For looks only, a drone's remote carries two antennas that swing from upright to flat and stay where they are put; no wire runs in them. Each turns on a foot with a flat top, from which a lug rises that is 6.5 mm wide at the pivot, 4.4 mm above the flat; a 1.7 mm screw goes through the pivot, with a spring washer of 5 mm outer diameter under its head that presses with 8 N. When flat, the two point toward each other's pivots, 70.6 mm apart, and lie side by side with their mid-planes 9.8 mm apart, so 400,000 a year must all clear their twins.

With no wire to house, the antenna can be an open ABS channel with a 1.1 mm web and 1.25 mm cheeks, light and quick to mould. It is 9.2 mm wide at the root, under the 9.8 mm between the two mid-planes, and narrows to 7.8 mm at the tip. It reaches 64 mm from its pivot.

The channel is open at the root, and its two cheeks straddle the lug. The washer presses one cheek onto it: 8 N x 0.2 x 1.8 mm gives about 3 N mm of friction, several times what the antenna's own weight of a gram or two needs.

The root also makes the stops. Its end and its open side both lie 4.4 mm from the pivot, with a round corner between them. The end sits on the foot's flat when the antenna is upright, the side when it is folded, and the round lets it turn through the 90 degrees between. A recess 0.2 mm deep in each cheek seats the washer, so one antenna serves both sides.

The model, in CadQuery:

```python
"""Antenna. A channel along X from its pivot; it holds no wire."""

import math
import cadquery as cq

RIB_SLOPE = math.tan(math.radians(0.6))  # draft of ribs, bosses and bores
CLEAR = {1.4: 1.6, 1.6: 1.8, 1.7: 1.9, 2.2: 2.5}
ANTENNA_PIVOT = 6
ANTENNA_L = 64
ANTENNA_RECESS = (5.3, 0.2)  # in each cheek, from the pivot to the edge: width, depth


def bends(corners):
    """Each corner of a closed outline with the ways into and out of it, and the angle through which it turns."""
    points = [cq.Vector(x, y) for x, y, _ in corners]
    for before, p, after, corner in zip(points[-1:] + points[:-1], points, points[1:] + points[:1], corners):
        u, v = (p - before).normalized(), (after - p).normalized()
        yield p, u, v, math.atan2(u.cross(v).z, u.dot(v)), corner[2]


def inside(corners, by):
    """The anticlockwise outline (x, y, corner radius) moved inward."""
    out = []
    for p, u, v, turn, r in bends(corners):
        q = p + cq.Vector(0, 0, 1).cross(u + v).normalized() * (by / math.cos(turn / 2))
        out.append((q.x, q.y, r and max(r - by * math.copysign(1, turn), 0.15)))
    return out


def ring(work, corners):
    """The outline as a wire of lines and arcs on a workplane."""
    for i, (p, u, v, turn, r) in enumerate(bends(corners)):
        reach = r * abs(math.tan(turn / 2))
        start, end = p - u * reach, p + v * reach
        work = work.lineTo(start.x, start.y) if i else work.moveTo(start.x, start.y)
        if r:
            crest = p + (v - u).normalized() * (r / math.cos(turn / 2) - r)
            work = work.threePointArc((crest.x, crest.y), (end.x, end.y))
    return work.close()


def drafted(corners, z0, z1, by=0, slope=RIB_SLOPE):
    """The outline at z0, narrowing toward z1."""
    (low, low_by), (high, high_by) = sorted([(z0, by), (z1, by + abs(z1 - z0) * slope)])
    bottom = ring(cq.Workplane("XY", origin=(0, 0, low)), inside(corners, low_by))
    return ring(bottom.workplane(offset=high - low), inside(corners, high_by)).loft(ruled=True)


FOOT_H, ANTENNA_WEB, ANTENNA_HALF = 1.6, 4.2, 4.6
ANTENNA_DEPTH = ANTENNA_PIVOT - FOOT_H
ANTENNA_PLAN = [(-ANTENNA_DEPTH, -ANTENNA_HALF, 0), (12, -ANTENNA_HALF, 0), (ANTENNA_L, -3.9, 2), (ANTENNA_L, 3.9, 2), (12, ANTENNA_HALF, 0), (-ANTENNA_DEPTH, ANTENNA_HALF, 0)]
ANTENNA_SIDE = [(-ANTENNA_DEPTH - 0.01, -6, 0), (ANTENNA_L + 1, -6, 0), (ANTENNA_L + 1, -0.9, 0), (30, -1, 20), (11, ANTENNA_DEPTH, 15), (-ANTENNA_DEPTH - 0.01, ANTENNA_DEPTH, ANTENNA_DEPTH - 0.1)]


def antenna_channel(wall):
    """Open at the root, where it takes the foot's lug."""
    plan = [(x - 3 * (x < 0), y, r) for x, y, r in inside(ANTENNA_PLAN, wall + 0.15)]
    return drafted(plan, ANTENNA_DEPTH + 1, wall - ANTENNA_WEB)


def antenna_hole():
    return cq.Workplane("XZ").circle(CLEAR[1.7] / 2).extrude(ANTENNA_HALF + 0.2, both=True)


r, depth = ANTENNA_RECESS[0] / 2, ANTENNA_RECESS[1]
recess = (
    ring(cq.Workplane("XZ"), [(-r - 0.1, -6, 0), (r + 0.1, -6, 0), (r, r, r - 0.1), (-r, r, r - 0.1)])
    .extrude(6, both=True)
    .cut(drafted(ANTENNA_PLAN, ANTENNA_DEPTH + 0.5, -7, depth))
)

antenna = (
    drafted(ANTENNA_PLAN, ANTENNA_DEPTH + 0.5, -ANTENNA_WEB)
    .intersect(ring(cq.Workplane("XZ"), ANTENNA_SIDE).extrude(6, both=True))
    .cut(antenna_channel(1.1))
    .cut(antenna_hole())
    .cut(recess)
)

result = antenna
```
